- Holds the gear motor that drives a harvest robot's conveyor through a flexible coupling.
- Datum: the centre of the motor's front face, with the shaft pointing ahead.
- Motor: 36 mm across, 370 g, balanced about 45 mm behind its face. It has a 22 mm boss and four M3 threads on a 28 mm circle, at 45 degrees to upright.
- It stands on a flat plate whose top is 15 mm below the axis. The plate ends level with the motor's face and lies wholly ahead of it.
- The plate has two M3 threads, 12 mm ahead of the face and 14 mm to either side.
- The coupling is 20 mm across and starts 9 mm ahead of the face.
- Torque: 0.9 N m, 1.1 N m at most. Shaft bearings elsewhere take the belt's pull.
- Damp, outdoors, 5 to 35 °C. 20 a year.

The motor's radius is 18 mm but its axis is only 15 mm above the plate, so the motor has to hang behind the plate's edge. The mount is therefore an upright face with two feet reaching forward.

The loads are small. The peak torque puts 39 N on each foot (1.1 N m / 28 mm), and the motor's overhang adds about 7 N to each screw. PA12 carries that easily. Sintering gives the face, feet and corner blocks in one piece with no tool to pay for.

The face is 4 mm thick with a 22.3 mm hole for the boss. The feet are also 4 mm thick, and a block 10 mm high stiffens each where it meets the face. They keep to the outer sides and leave the middle open for the coupling. Round pockets cut into them make room for the heads of the lower motor screws.

CAD program (CadQuery, mm):

```python
"""Belt motor mount. Takes only the motor's torque and weight; z points from the motor's face toward the bearings."""

import cadquery as cq

CLEAR = {3: 3.4, 4: 4.5, 5: 5.5, 6: 6.2}
PILLOW_H = 15
BELT_MOTOR = {"d": 36, "boss": 22, "circle": 28}
BELT_MOUNT_BOLTS = (14, 12)
MOUNT_T = 4

half, (aside, ahead) = BELT_MOTOR["d"] / 2 + 0.5, BELT_MOUNT_BOLTS

plate = (
    cq.Workplane("XY")
    .moveTo(-half, -PILLOW_H)
    .lineTo(half, -PILLOW_H)
    .lineTo(half, 0)
    .threePointArc((0, half), (-half, 0))
    .close()
    .pushPoints([(0, 0)])
    .circle((BELT_MOTOR["boss"] + 0.3) / 2)
    .polarArray(BELT_MOTOR["circle"] / 2, 45, 360, 4)
    .circle(CLEAR[3] / 2)
    .extrude(MOUNT_T)
)
feet = (
    cq.Workplane("XY")
    .pushPoints([(way * (half - 2.75), -PILLOW_H) for way in (-1, 1)])
    .box(5.5, MOUNT_T + 6, MOUNT_T + 4, centered=(True, False, False))
)
lugs = (
    cq.Workplane("XY", origin=(0, 0, MOUNT_T))
    .pushPoints([(way * aside, -PILLOW_H) for way in (-1, 1)])
    .box(2 * (half - aside), MOUNT_T, ahead + 1, centered=(True, False, False))
)
# room for the screws' heads
heads = (
    cq.Workplane("XY", origin=(0, 0, MOUNT_T))
    .polarArray(BELT_MOTOR["circle"] / 2, 45, 360, 4)
    .circle(3.2)
    .extrude(ahead + 1)
)
bolts = (
    cq.Workplane("XZ", origin=(0, -PILLOW_H, 0))
    .pushPoints([(way * aside, ahead) for way in (-1, 1)])
    .circle(CLEAR[3] / 2)
    .extrude(MOUNT_T, both=True)
)

mount = plate.union(feet).union(lugs).cut(heads).cut(bolts)

result = mount
```
